On top of a row of sixteen battery cells, 376.5 mm long and 148 mm wide, this part keeps the live links apart, carries the board that reads the cells, and holds a 0.5 mm cover film off the links. Measured from the cells' tops and the row's centre, the cells repeat every 23.5 mm, each with a vent 8 mm along and 14 mm across the row, and with 14 mm poles, 2 mm high, at 52 mm on either side, which may drift 1 mm along the row; links 42 x 22 x 1.52 mm are welded onto the poles, 5 mm apart end to end, and arch up to 6.1 mm. The board is 44 mm wide and 1.6 mm thick, has 3.2 mm holes at 0 and 164.5 mm either way and, like the film, a slot 10 mm along and 16 mm across the row over each vent, and must lie level with the links' flat tops; the row reaches 58 V, and 60,000 parts are needed a year.

One flame-retardant PC-ABS moulding does all three jobs, at a volume that pays for the tool.

- The deck is 1.6 mm thick, 0.4 mm below the links. The links therefore rest on the poles alone while they are welded, and afterwards they trap the carrier.
- The pole windows are 17 x 15 mm. Along the row that leaves 1.5 mm a side for the 1 mm drift.
- The middle is raised to 1.92 mm. With the 1.6 mm board this makes 3.52 mm, the height of the links' flats, so sense tabs lie level across both.
- Three 3 mm pegs pass through the board and are heat staked to 5 mm heads.
- Barriers 1.5 mm thick stand in the 5 mm gaps between links. They and the walls along both edges rise to 7 mm and hold the film 0.9 mm above the arches.
- Slots through deck and bed keep every vent open.

The model, in build123d:

```python
"""Link carrier. Lies clear under the links; its pegs are heat staked over the sense board."""

from build123d import *

ON = (Align.CENTER, Align.CENTER, Align.MIN)


def spaced(count, pitch):
    return [(k - (count - 1) / 2) * pitch for k in range(count)]


DRAFT = 1
CELLS = 16
CELL_T = 22
POLE_Y, POLE_D, POLE_H, VENT = 52, 14, 2, (16, 10)
SPACER_FITTED = 1.5
END_T = 1
PITCH = CELL_T + SPACER_FITTED
ROW_L = CELLS * PITCH - SPACER_FITTED + 2 * END_T
CELL_XS = spaced(CELLS, -PITCH)
LINK_T = 1.52
BOARD_T = 1.6
CARRIER_W, CARRIER_T, CARRIER_H, BED_T = 134, 1.6, 7, POLE_H + LINK_T - BOARD_T
PEG_XS, PEG_D, PEG_HEAD = spaced(3, 7 * PITCH), 3, (5, 0.8)
DRIFT = 1  # each way along the row: the pole windows allow for it
SENSE_W = 44
TAPS = [(x, (-1) ** k) for k, x in enumerate([CELL_XS[0], *spaced(CELLS - 1, -PITCH), CELL_XS[-1]])]


def vents():
    with BuildSketch() as slots, Locations(*[(x, 0) for x in CELL_XS]):
        SlotOverall(*VENT, rotation=90)
    return slots.sketch


staked = True

deck = Plane.XY.offset(CARRIER_T)
with BuildPart() as carrier:
    with BuildSketch():
        RectangleRounded(ROW_L, CARRIER_W, 2)
        add(vents(), mode=Mode.SUBTRACT)
        for x in CELL_XS:
            with Locations((x, -POLE_Y), (x, POLE_Y)):
                RectangleRounded(POLE_D + 1 + 2 * DRIFT, POLE_D + 1, 1, mode=Mode.SUBTRACT)
    extrude(amount=CARRIER_T)
    with BuildSketch(deck):
        Rectangle(ROW_L, SENSE_W)
        add(vents(), mode=Mode.SUBTRACT)
    extrude(amount=BED_T - CARRIER_T)
    with BuildSketch(deck), GridLocations(0, CARRIER_W - 3, 1, 2):
        Rectangle(ROW_L - 4, 1.5)
    extrude(amount=CARRIER_H - CARRIER_T, taper=DRAFT)
    with BuildSketch(deck), Locations(*[(x, -side * POLE_Y) for x, side in TAPS[1:-1]]):  # barriers between the links
        Rectangle(1.5, CARRIER_W - 3 - 2 * POLE_Y)
    extrude(amount=CARRIER_H - CARRIER_T, taper=DRAFT)
    head_d, head_h = PEG_HEAD
    with BuildSketch(Plane.XY.offset(BED_T)), Locations(*[(x, 0) for x in PEG_XS]):
        Circle(PEG_D / 2)
    extrude(amount=BOARD_T if staked else BOARD_T + head_h * (head_d / PEG_D) ** 2, taper=DRAFT / 2)
    if staked:
        with Locations(*[(x, 0, BED_T + BOARD_T) for x in PEG_XS]):
            Cylinder(head_d / 2, head_h, align=ON)

result = carrier.part
```
